Please design the vertical guide for a sprung drive unit; each truck has two, so 240 a year. Heights are from the underside of the 10 mm deck that it bolts to.

- The deck has a 36.3 hole, with three 5.5 holes round it on a 54 circle.
- A 25 mm post slides through the guide, 6 mm up and down from mid-travel. At mid-travel the post's foot, 44 across, has its top at -72, and a washer on its upper end is at +81. The guide must end the travel both ways.
- The post runs in two lined bushes, 28 outside and 20 long.
- A coil spring, 48 inside and 64 outside, surrounds the post below the deck. It needs 72 between its lower seat, at -80, and the guide. It pushes up with as much as 1.8 kN.
- Drive forces push the post sideways with 1.1 kN at floor level, 325 below datum.

Side load asks for bushes far apart, and the travel stops fix how far. The sleeve's lower end is at -66 and its top at +75, so foot and washer each touch after 6 mm. The bushes' centres are then 120 apart. The lower one takes 3.6 kN, or 7.1 MPa on 25 x 20, and the upper one 2.5 kN.

It is turned from thick C45 tube. Below the deck it is 44 across, which centres the spring with 2 mm all round. A 70 flange, 8 thick, bolts under the deck with three tapped M5 holes, and its lower face is the spring's seat. Above, a 36 spigot passes through the deck. The upper bush bends that spigot at about 48 MPa.

Between the bushes the bore is 26, clear of the post.

CAD program (CadQuery, mm):

```python
"""Guide sleeve. Holds a lined bush in each end. Its flange lies under the deck, on z = 0, and is the spring's seat."""

import cadquery as cq

DECK_Z = 325
FLOAT = 6
BODY_RING_WIDTH = 15  # crossed-roller ring RU85
BODY_TURRET_T = 12
SPIGOT = (80, 48, 3, 4)
FLOAT_T = 15
POST_D = 25
POST_FOOT = (44, 8)
GUIDE_FLANGE, GUIDE_SPIGOT, GUIDE_PCD, GUIDE_TOP = (70, 8), 36, 54, 400
LINERS = {"Post": (25, 28, 20)}  # ISO 3547: bore, outside, length
LEAD_IN = 0.5
BODY_TURRET_Z = 200
BODY_RING_Z = BODY_TURRET_Z + BODY_TURRET_T
FLOAT_Z = BODY_RING_Z + BODY_RING_WIDTH + SPIGOT[2]
FLOAT_TOP = FLOAT_Z + FLOAT_T
GUIDE_Z = FLOAT_TOP + POST_FOOT[1] + FLOAT

(flange, t), (_, bore, length), clear = GUIDE_FLANGE, LINERS["Post"], POST_D + 1
low, top = GUIDE_Z - DECK_Z, GUIDE_TOP - DECK_Z

sleeve = (
    cq.Workplane("XZ")
    .polyline([
        (bore / 2, low),
        (POST_FOOT[0] / 2, low),
        (POST_FOOT[0] / 2, -t),
        (flange / 2, -t),
        (flange / 2, 0),
        (GUIDE_SPIGOT / 2, 0),
        (GUIDE_SPIGOT / 2, top),
        (bore / 2, top),
        (bore / 2, top - length - LEAD_IN),
        (clear / 2, top - length - LEAD_IN),
        (clear / 2, low + length + LEAD_IN),
        (bore / 2, low + length + LEAD_IN),
    ])
    .close()
    .revolve(360, (0, 0), (0, 1))
)
sleeve = sleeve.faces(">Z").edges().chamfer(LEAD_IN)
sleeve = sleeve.faces("<Z").edges(cq.selectors.RadiusNthSelector(0)).chamfer(LEAD_IN)
sleeve = sleeve.faces("<Z").edges(cq.selectors.RadiusNthSelector(-1)).chamfer(1)

screw_holes = cq.Workplane("XY").polarArray(GUIDE_PCD / 2, 180, 360, 3).circle(5 / 2).extrude(-t)

result = sleeve.cut(screw_holes)
```
